Between a plotter's front-to-back table and its cantilever arm goes one piece, which must hold the arm level and square. Datum: the table's front end on its centreline, x to the right, y to the rear. The table offers two raised faces, 32 to 43 mm either side, with M5 threads at x ±37.5, y 27 and 83, and dowels of 3 mm at x ±37.5, y 55. A fixed cover lies 3 mm below these faces. The arm's foot comes down from above with M5 screws at x -21 and 27, y -2 and 13, reaching 9 mm below it, and 3 mm dowels at x -24.5 and 37, y 5.5. A cable-chain shelf bolts to an upright face at x -43 with M3 screws at y 18 and 34, 5 mm above the table's raised faces. The arm tips it sideways with 25 N m; a crash twists it flat with 320. 25 a year.

Stiffness decides here, since any bend is magnified at the arm's far end. I take C45 steel, three times as stiff as aluminium, as a flat plate 86 x 111.5 x 10 mm. Stress is small: 25 N m over the section through the arm's screw holes is about 15 MPa, and a crash's 320 N m in the plate's own plane about 37, through the table's front screw holes.

The plate bridges the two faces clear of the cover and runs 9.5 mm ahead of the table, so the arm's front screws get full thread. The 10 mm holds their 9 mm of engagement, half of each dowel, and the M3 threads in the left edge. The table's dowels meet one hole and one slot, which sets the angle without binding; the arm's two are pressed into reamed holes. Milling faces both sides parallel, because the arm's level depends on it.

The part in CadQuery (millimetres):

```python
"""Saddle. Here y starts at its own front edge, 9.5 mm ahead of the table's front end, and z at its underside."""

import cadquery as cq

PITCH = {2: 0.4, 2.5: 0.45, 3: 0.5, 4: 0.7, 5: 0.8, 6: 1}
CLEARANCE = {2: 2.4, 2.5: 2.9, 3: 3.4, 4: 4.5, 5: 5.5, 6: 6.6}
DOWEL_D, DOWEL_L = 3, 10
STAGE_X, Y_START = 129, 181
Y_AT = 132
Y_WING_HOLES = (27, 83)
WING_HOLE_Y, WING_DOWEL = 37.5, 55
SADDLE_W, SADDLE_Y, SADDLE_T = 86, (303.5, 415), 10
BRACKET_HOLES = [(x, y) for x in (108, 156) for y in (311, 326)]
BRACKET_DOWELS = [(x, 318.5) for x in (104.5, 166)]  # set X square to Y
Y_SHELF_SCREWS = (331, 347)


def drill(body, plane, points, d, depth):
    return body.cut(plane.pushPoints(points).circle(d / 2).extrude(depth))


def tap(body, plane, points, m, depth):
    """A blind thread; its tap drill runs two pitches further."""
    body = drill(body, plane, points, m, depth)
    return drill(body, plane, points, round(m - PITCH[m], 2), depth + 2 * PITCH[m])


def ream(body, plane, points, way=1):
    """A blind H7 hole for half of a dowel."""
    body = drill(body, plane, points, DOWEL_D, way * (DOWEL_L / 2 + 0.5))
    return drill(body, plane, points, DOWEL_D - 0.2, way * (DOWEL_L / 2 + 1.2))


def locate(body, plane, points):
    """Takes two dowels: the first in a hole, the second in a slot that points at it."""
    first, second = points
    body = ream(body, plane, [first])
    slot = plane.pushPoints([second]).slot2D(DOWEL_D + 1.2, DOWEL_D + 0.02)
    return body.cut(slot.extrude(DOWEL_L / 2 + 0.5))


table = Y_START + Y_AT - SADDLE_Y[0]
underside = cq.Workplane("XY")
top = cq.Workplane("XY", origin=(0, 0, SADDLE_T))
left = cq.Workplane("YZ", origin=(-SADDLE_W / 2, 0, 0))

saddle = cq.Workplane("XY").box(SADDLE_W, SADDLE_Y[1] - SADDLE_Y[0], SADDLE_T, centered=(True, False, False))
saddle = drill(saddle, underside, [(side * WING_HOLE_Y, table + x) for x in Y_WING_HOLES for side in (-1, 1)],
               CLEARANCE[5], SADDLE_T)
saddle = locate(saddle, underside, [(x, table + WING_DOWEL) for x in (-WING_HOLE_Y, WING_HOLE_Y)])
saddle = drill(saddle, underside, [(x - STAGE_X, y - SADDLE_Y[0]) for x, y in BRACKET_HOLES], 5, SADDLE_T)
saddle = ream(saddle, top, [(x - STAGE_X, y - SADDLE_Y[0]) for x, y in BRACKET_DOWELS], -1)
saddle = tap(saddle, left, [(y - SADDLE_Y[0], SADDLE_T / 2) for y in Y_SHELF_SCREWS], 3, 7)

result = saddle
```
